- Root of a robot hand's ring finger: it swings sideways on the palm, and the finger bends on it.
- Datum: the finger's first joint; x to the fingertip, y to the back of the hand, z across.
- Joint: 3 mm pin along z, fast in this part. The finger's walls are 13.2 apart.
- Palm deck: y = 4, ending at x = -12.5 and cut open round the spread drive. Behind x = -34 the palm stands higher.
- Spread drive: a 5 mm spindle with a 0.5 flat, along y at x = -17. It turns this part by up to 12° with 0.54 N m, and its head lies on top at y = 7. Its gear case, below the deck, reaches 8.7 from the spindle's axis toward the finger.
- Two links: M2 shoulder screws from above, at x = -23 and -29.
- Wire: 0.6 rope at z = 5.75 from an 8.4 pulley. The joint follows at 0.7. Its ends are a 1.4 nipple and a 2 mm barrel, which must be adjustable from the palm side.
- A hard grip pushes the finger toward the back of the hand with 35 N, 22 beyond the joint; this part's rear end then bears on the deck.
- Four a year.

A hard grip bends the tail most at the spindle: 35 x 39 = 1,365 N mm. Beside the hole 5 mm of its 10 mm width remain, 3 thick, which makes 180 MPa, well within 7075-T6. The tail fills the space from the deck to the spindle's head.

Taken at the rope's middle, an 8.4 pulley and a 12 mm hub give 9 / 12.6 = 0.71. That is 2% above the 0.7 asked for, or 1.4° over a curl of 100°, which does no harm. So round hubs of 12 stand on both sides of the 10 mm body and reach 13 over all, 0.1 clear of each wall. The finger's wall and the body flank the wire, so the hub has no groove.

The nipple lies in a notch. The wire's other end runs over a round shoulder to its barrel in a slot, where an M2 set screw from the palm side pushes it tight.

The spindle's seat is broached to 4.98 with its flat, so the key carries the torque. The rest is milled from both sides, but for the links' threads, which are drilled and tapped from above, and the set screw's thread and spot face, which are cut from the palm side.

The model, in CadQuery:

```python
"""Ring knuckle."""

import math
import cadquery as cq

PRESS = 0.02
FLAT = 0.5
PALM_DECK = 5
FINGER_Y = 1
KNUCKLE_REACH = 17
FINGER_W = 16.4
CHANNEL = 13.2
TONGUE = 10
FINGER_R = 7
KNUCKLE_PULLEY = 12
END_NOTCH = (1.5, 1.4)
END_NIPPLE = 145
BARREL_D, BARREL_X, BARREL_FOOT, BARREL_SLOT, WIRE_SHOULDER, TENSION_Z = 2, 3.5, (-2.7, -1.5), (2.2, 3.4), 2.5, 2.6
TENSION_SPOT = (3, 4)  # the set screw's spot face: across, and from the joint
TAIL_PINS = (6, -6, -12)
PIN = 3
SPINDLE = 5
SPREAD_LEAD = 0.2


def wire_shoulder(pulley):
    """The centre of the round shoulder between a driven pulley's rim and the barrel's slot."""
    return BARREL_X - BARREL_SLOT[0] / 2 - WIRE_SHOULDER, WIRE_SHOULDER - pulley / 2 - 0.02


def notch(d, size, angle, z0, z1):
    """A notch (width, depth) with a round end in the rim of a pulley."""
    outer, inner = (d + size[0] + 0.4) / 2, (d - 2 * size[1] + size[0]) / 2
    middle, a = (outer + inner) / 2, math.radians(angle)
    return (
        cq.Workplane("XY", origin=(middle * math.cos(a), middle * math.sin(a), z0))
        .slot2D(outer - inner + size[0], size[0], angle)
        .extrude(z1 - z0)
    )


def wire_slot(pulley, z0, z1):
    """The wire's way round the shoulder and on to the barrel."""
    x, y = wire_shoulder(pulley)
    half = BARREL_D / 2
    inner, middle, outer = WIRE_SHOULDER, WIRE_SHOULDER + half, WIRE_SHOULDER + 2 * half
    c = math.sqrt(0.5)
    return (
        cq.Workplane("XY", origin=(0, 0, z0))
        .moveTo(x, y - outer)
        .threePointArc((x + outer * c, y - outer * c), (x + outer, y))
        .lineTo(x + outer, 0)
        .threePointArc((x + middle, half), (x + inner, 0))
        .lineTo(x + inner, y)
        .threePointArc((x + inner * c, y - inner * c), (x, y - inner))
        .threePointArc((x - half, y - middle), (x, y - outer))
        .close()
        .extrude(z1 - z0)
    )


def drill_y(d, y0, y1, spots):
    """Bores along Y at spots (z, x)."""
    return cq.Workplane("ZX", origin=(0, y0, 0)).pushPoints(spots).circle(d / 2).extrude(y1 - y0)


def flat_bore(d, length):
    """A bore along Y, with its flat toward +x."""
    flat = d / 2 - FLAT
    h = math.sqrt((d / 2) ** 2 - flat**2)
    return (
        cq.Workplane("XZ", origin=(-KNUCKLE_REACH, 0, 0))
        .moveTo(flat, -h)
        .lineTo(flat, h)
        .threePointArc((-d / 2, 0), (flat, -h))
        .close()
        .extrude(length, both=True)
    )


r, under = FINGER_R, PALM_DECK - FINGER_Y
end = -KNUCKLE_REACH + TAIL_PINS[2] - 3

part = (
    cq.Workplane("XY", origin=(0, 0, -TONGUE / 2))
    .moveTo(end, under)
    .lineTo(-r - 3, under)
    .tangentArcPoint((-r - 1, under - 2), relative=False)
    .lineTo(-r - 1, -r + 4)
    .tangentArcPoint((-r + 3, -r), relative=False)
    .lineTo(0, -r)
    .lineTo(0, r)
    .lineTo(end, r)
    .close()
    .extrude(TONGUE)
)
part = part.union(cq.Workplane("XY").circle(r).extrude(TONGUE / 2, both=True))
part = part.union(cq.Workplane("XY").circle(KNUCKLE_PULLEY / 2).extrude(CHANNEL / 2 - 0.1, both=True))

# Notch, shoulder, slot and tensioning thread of the driven pulley
part = part.cut(notch(KNUCKLE_PULLEY, END_NOTCH, END_NIPPLE, TONGUE / 2, CHANNEL / 2))
part = part.cut(wire_slot(KNUCKLE_PULLEY, TONGUE / 2, CHANNEL / 2))
part = part.cut(
    cq.Workplane("XY", origin=(BARREL_X, 0, BARREL_FOOT[1]))
    .rect(*BARREL_SLOT)
    .extrude(CHANNEL / 2 - BARREL_FOOT[1])
    .edges("|Z")
    .fillet(BARREL_D / 2)
)
part = part.cut(
    cq.Workplane("XY", origin=(BARREL_X, 0, BARREL_FOOT[0]))
    .circle((BARREL_D + 0.1) / 2)
    .extrude(BARREL_FOOT[1] - BARREL_FOOT[0])
)
part = part.cut(drill_y(2, -r, 0, [(TENSION_Z, BARREL_X)]))
part = part.cut(drill_y(TENSION_SPOT[0], -r, -TENSION_SPOT[1], [(TENSION_Z, BARREL_X)]))

# Joint pin and tail pins
part = part.cut(cq.Workplane("XY").circle((PIN - PRESS) / 2).extrude(CHANNEL, both=True))
part = part.cut(drill_y(2, 0, r, [(0, x - KNUCKLE_REACH) for x in TAIL_PINS[1:]]))

# Spindle seat with its lead-in
part = part.cut(flat_bore(SPINDLE - PRESS, FINGER_W))
part = part.cut(
    cq.Workplane("XY", origin=(-KNUCKLE_REACH, 0, 0))
    .polyline([(0, r), (SPINDLE / 2 + SPREAD_LEAD, r), (0, r - SPINDLE / 2 - SPREAD_LEAD)])
    .close()
    .revolve(360, (0, 0, 0), (0, 1, 0))
)

result = part
```
